A lift cylinder swings a few degrees between two pillow blocks, on a pin fixed to each side of its round steel head, which is 84 mm in diameter and has a 25 mm hole 8 mm deep for each pin. From the cylinder's axis, the bearing's centre lies 62 mm out and its 25 mm inner ring, which two grub screws hold, reaches from 48 to 82 mm. Drag on the tool below loads each pin with up to 9 kN across it and 1.7 kN along it. The pin is never removed from the head. Make 80 a year for wet, dirty sites.

Since the pin stays in the head for good, it is welded there, and S355 welds well. It is turned from bright bar, parted off, and its seat is turned in a second holding.

The pin is 48 mm long: 8 mm sits in the hole and the rest reaches the outer end of the bearing's ring. The seat is 24.9 mm in diameter, so it drops into the hole, which only locates it; a fillet weld all round carries the load. This smaller diameter runs on 4 mm past the head, where the weld lies. The journal then steps up to 25.02 mm, a light press in the ring, which with the grub screws takes the push along the pin.

At the head's face the bending is 9 kN x 20 mm = 180 Nm. On 24.9 mm that gives 119 MPa, a third of the yield.

The part in CadQuery (millimetres):

```python
"""Trunnion pin. It points outward along z from its inner end, which lies 34 mm from the cylinder's axis."""

import cadquery as cq

TRUNNION_D = 25
TRUNNION_L = 48
TRUNNION_DEPTH = 8  # the seat only locates the pin for welding


def half_section(*points):
    """The half section of a turned piece, from (diameter, z) points."""
    return cq.Workplane("XZ").polyline([(d / 2, z) for d, z in points]).close()


def make_trunnion_pin():
    seat, journal = TRUNNION_D - 0.1, TRUNNION_D + 0.02  # the journal is m6, for the pillow block's ring
    return half_section(
        (0, 0), (seat - 2, 0), (seat, 1), (seat, TRUNNION_DEPTH + 4), (journal, TRUNNION_DEPTH + 5),
        (journal, TRUNNION_L - 1), (journal - 2, TRUNNION_L), (0, TRUNNION_L),
    ).revolve(360, (0, 0, 0), (0, 1, 0))


result = make_trunnion_pin()
```
